- Covers the belt drive on the left side of a robot's wrist.
- Datum: the wrist's tilt axis, on the fork's milled left face. "Back" is toward the elbow.
- The face is 104 mm high, half round about the axis in front, and ends 186 mm back.
- Six M4 threads, 8 mm deep: 34 and 100 mm back at ±44 mm height, and 178 mm back at ±43 mm. A gasket, 1.2 mm thick when squeezed, lies between.
- On the axis, a reducer flange 95 mm in diameter stands 2 mm proud of the face. The reducer's body, 74 mm in diameter, reaches 27.5 mm out.
- Two pulleys up to 48 mm in diameter, on the axis and 140 mm back. They and their screws reach 39.5 mm out from the face.
- A motor plate of 60 × 88 mm, centred 140 mm back, reaches 10 mm out with its screws and shifts 1.5 mm either way.
- It moves with the arm and gets knocked. IP54.
- Needed: 800 a year.

A deep, closed shell that rides far out on the arm should be light and stiff: A356, sand cast over one core. Die casting would make it thinner, but 800 a year doesn't repay the die.

The pulleys set the depth. The cover is 45 mm deep on its gasket with a 4 mm wall, so its inside lies 42.2 mm from the fork's face, 2.7 mm beyond the pulleys. Toward the rear, though, the inside slopes in. A slope that met the floor 163 mm behind the axis would leave the motor pulley's flange only 1.9 mm, or 1.2 mm with the motor shifted fully back. A sand casting can be out by a millimetre or more, so the pulley could rub. The slope therefore ends 4 mm further back, at 167 mm, and passes the flange at 4.0 mm, or 3.1 mm with the motor shifted fully back. That leaves the floor's 2.7 mm as the least gap, and the wall between slope and bevel is still over 4 mm thick.

The outside follows the fork's outline with 2° of draft, and an 8 mm bevel round the outer face leaves no sharp edge to catch on the line. Six bosses, tied to the wall, carry the screws. Their heads sit deep in 8 mm counterbores, only 12 mm above the joint, so a 20 mm screw is long enough.

The joint face is milled for the gasket. A 97 mm relief, 2 mm deep, clears the proud reducer flange by 1 mm all round.

The part in FreeCAD (millimetres):

```python
"""Belt cover. The origin lies on the tilt axis, 62 mm inside the fork's left face; x points out of that face, y back and z up."""

import math
import FreeCAD as App
import Part
from FreeCAD import Vector

LEFT = Vector(1, 0, 0)
CLEAR = {3: 3.4, 4: 4.5, 5: 5.5, 6: 6.6, 8: 9, 10: 11, 16: 18}
WAVE_20_OD = 95


def polar(r, degrees):
    return r * math.cos(math.radians(degrees)), r * math.sin(math.radians(degrees))


def teardrop(x, a, ra, b, rb):
    """The wire round two circles, given as (y, z), on the plane at x."""
    aim = math.degrees(math.atan2(b[1] - a[1], b[0] - a[0]))
    lean = math.degrees(math.acos((ra - rb) / math.hypot(b[0] - a[0], b[1] - a[1])))
    on_a = [Vector(x, *a) + Vector(0, *polar(ra, aim + t)) for t in (lean, 180, -lean)]
    on_b = [Vector(x, *b) + Vector(0, *polar(rb, aim + t)) for t in (-lean, 0, lean)]
    return Part.Wire([
        Part.Arc(*on_a).toShape(),
        Part.LineSegment(on_a[2], on_b[0]).toShape(),
        Part.Arc(*on_b).toShape(),
        Part.LineSegment(on_b[2], on_a[0]).toShape(),
    ])


WRIST_R = 52
FORK_HALF = 62
FORK_REAR = 186
COVER_SCREWS = [(y, s * z) for y, z in ((34, 44), (100, 44), (178, 43)) for s in (-1, 1)]


def wrist_outline(x, inset=0, rear=FORK_REAR, corner=8):
    """The wrist seen from the side, on the plane at x."""
    r, c, end = WRIST_R - inset, corner, rear - inset
    k = c * (1 - math.sqrt(0.5))

    def at(y, z):
        return Vector(x, y, z)

    return Part.Wire([
        Part.Arc(at(0, r), at(-r, 0), at(0, -r)).toShape(),
        Part.LineSegment(at(0, -r), at(end - c, -r)).toShape(),
        Part.Arc(at(end - c, -r), at(end - k, k - r), at(end, c - r)).toShape(),
        Part.LineSegment(at(end, c - r), at(end, r - c)).toShape(),
        Part.Arc(at(end, r - c), at(end - k, r - k), at(end - c, r)).toShape(),
        Part.LineSegment(at(end - c, r), at(0, r)).toShape(),
    ])


GASKET, SQUEEZED = 1.5, 0.8  # flat rubber is screwed down to this share of its sheet
COVER_WALL = 4
COVER_BEVEL = 8
COVER_BOSS = 6
BELT_COVER_DEPTH = 45  # takes in the reducer's rear; the floor clears the pulleys by 2.7
COVER_SEAT = FORK_HALF + SQUEEZED * GASKET
COVER_SCREW_SEAT = COVER_SEAT + 12


def wrist_cover_cuts(depth):
    # joint face
    cuts = [Part.makeBox(3, 260, 2 * WRIST_R + 16, Vector(COVER_SEAT - 3, 67 - 130, -WRIST_R - 8))]
    # room for the reducer's flange
    cuts.append(Part.makeCylinder((WAVE_20_OD + 2) / 2, 2, Vector(COVER_SEAT, 0, 0), LEFT))
    for y, z in COVER_SCREWS:
        # screw holes
        cuts.append(Part.makeCylinder(CLEAR[4] / 2, COVER_SCREW_SEAT - COVER_SEAT, Vector(COVER_SEAT, y, z), LEFT))
        # counterbores
        cuts.append(Part.makeCylinder(8 / 2, COVER_SEAT + depth - COVER_SCREW_SEAT, Vector(COVER_SCREW_SEAT, y, z), LEFT))
    return cuts


def wrist_cover_solid(depth):
    top = COVER_SEAT + depth
    draft = (depth + 2) * math.tan(math.radians(2))
    cover = Part.makeLoft([wrist_outline(COVER_SEAT - 2, corner=12), wrist_outline(top, draft, corner=12 - draft)], True, True)
    cover = cover.makeChamfer(COVER_BEVEL, [e for e in cover.Edges if e.CenterOfMass.x > top - 0.01])
    return cover.makeFillet(5, [e for e in cover.Edges
                                if e.CenterOfMass.x > top - 13 and abs(e.Vertexes[0].X - e.Vertexes[-1].X) < 0.01])


def wrist_cover_room(depth):
    top, lean = COVER_SEAT + depth, depth / 40
    room = Part.makeLoft([wrist_outline(x, inset, rear, 5) for x, inset, rear in (
        (COVER_SEAT - 3, COVER_WALL, FORK_REAR),
        (top - 13.5, COVER_WALL + 1.2 * lean, FORK_REAR - 0.5),
        (top - COVER_WALL, COVER_BEVEL + 1.8 + lean, FORK_REAR - 8))], True, True)  # the rear slope passes the motor pulley's flange at 3 or more
    room = room.makeFillet(3, [e for e in room.Edges if e.CenterOfMass.x > top - COVER_WALL - 0.01])
    draft = (depth + 2) * math.tan(math.radians(2))
    for y, z in COVER_SCREWS:  # bosses, tied to the wall
        a, b = (y, z), (y + 8 * (y > 150), z * 1.2)
        boss = Part.makeLoft([
            teardrop(COVER_SEAT - 4, a, COVER_BOSS, b, COVER_BOSS + 2),
            teardrop(top - 2, a, COVER_BOSS + draft, b, COVER_BOSS + 2 + draft)], True, True)
        room = room.cut(boss)
    return room


def make_wrist_cover(depth):
    cover = wrist_cover_solid(depth).cut(wrist_cover_room(depth))
    for tool in wrist_cover_cuts(depth):
        cover = cover.cut(tool)
    return cover.removeSplitter()


result = make_wrist_cover(BELT_COVER_DEPTH)
Part.show(result)
```
